Subject: the hub that joins a robot's wheel to its axle.

All positions run outboard from the axle's shoulder. The axle is 25 mm in diameter, with a key 8 wide and 22 long that stands 3 mm proud. An M16 nut with a 40 mm washer clamps the hub from outside, at 27 mm. The rim seats on a plane at 15 mm, is centred by a 56 mm bore, and is held by four M10 studs on a 100 mm circle. Inboard, a fixed housing 66 mm across ends 2 mm short of the shoulder.

Peak drive torque is 55 N m. The wheel carries 306 N, and skidding turns add 45 N m of bending. Expect rain and road dirt. We build 400 a year, and wheels come off often.

Torque enters through the key and leaves through the studs. On the key it is 55 N m ÷ 12.5 mm = 4,400 N, over 14 mm of straight flank and 3 mm of height: 105 MPa. 7075-T6 carries that with reserve, and gives strong threads for studs that see many wheel changes.

The flange is 124 mm across, which leaves 7 mm of metal outside the stud holes. It is 13 mm thick, so each M10 thread is 1.3 diameters deep. A 55.9 mm pilot, 12 mm long, centres the rim, so the studs needn't.

At the back a 44 mm boss meets the axle's shoulder, and the flange starts 2 mm further out. That leaves 4 mm to the fixed housing.

The hub is turned in two chuckings, the keyway is broached through the whole 27 mm length, and the stud holes are tapped. Anodising guards it against road dirt.

The part in CadQuery (millimetres):

```python
"""Wheel hub. z runs outboard, and the axle's shoulder lies at z = 67."""

import cadquery as cq

HUB_Z, HUB_FACE, HUB_END, HUB_D, HUB_PILOT = 67, 82, 94, 124, 56
HUB_KEY = (8, 7, 22, 4)
# (diameter, z) corners, to revolve about Z
HUB_OUT = [(43, HUB_Z), (44, HUB_Z + 0.5), (44, HUB_Z + 2), (HUB_D - 2, HUB_Z + 2), (HUB_D, HUB_Z + 3), (HUB_D, HUB_FACE - 1), (HUB_D - 2, HUB_FACE),
           (HUB_PILOT - 0.1, HUB_FACE), (HUB_PILOT - 0.1, HUB_END - 1), (HUB_PILOT - 2, HUB_END)]
HUB_IN = [(26, HUB_Z), (25, HUB_Z + 0.5), (25, HUB_END - 0.5), (26, HUB_END)]
STUD_DEPTH = HUB_FACE - HUB_Z - 2


def keyway(bore, key, z0, z1):
    """The broached way for a key in a hub, toward +Y."""
    return cq.Workplane("XY", origin=(0, 0, z0)).box(
        key[0], keyway_reach(bore, key), z1 - z0, centered=(True, False, False)
    )


def keyway_reach(bore, key):
    return bore / 2 - key[3] + key[1] + 0.3


hub = (
    cq.Workplane("XZ")
    .polyline([(d / 2, z) for d, z in HUB_OUT + HUB_IN[::-1]])
    .close()
    .revolve(360, (0, 0, 0), (0, 1, 0))
    .cut(keyway(25, HUB_KEY, HUB_Z, HUB_END))
)

studs = (
    cq.Workplane("XY", origin=(0, 0, HUB_FACE))
    .polarArray(100 / 2, 45, 360, 4)
    .circle(10 / 2)
    .extrude(-STUD_DEPTH)
)

result = hub.cut(studs)
```
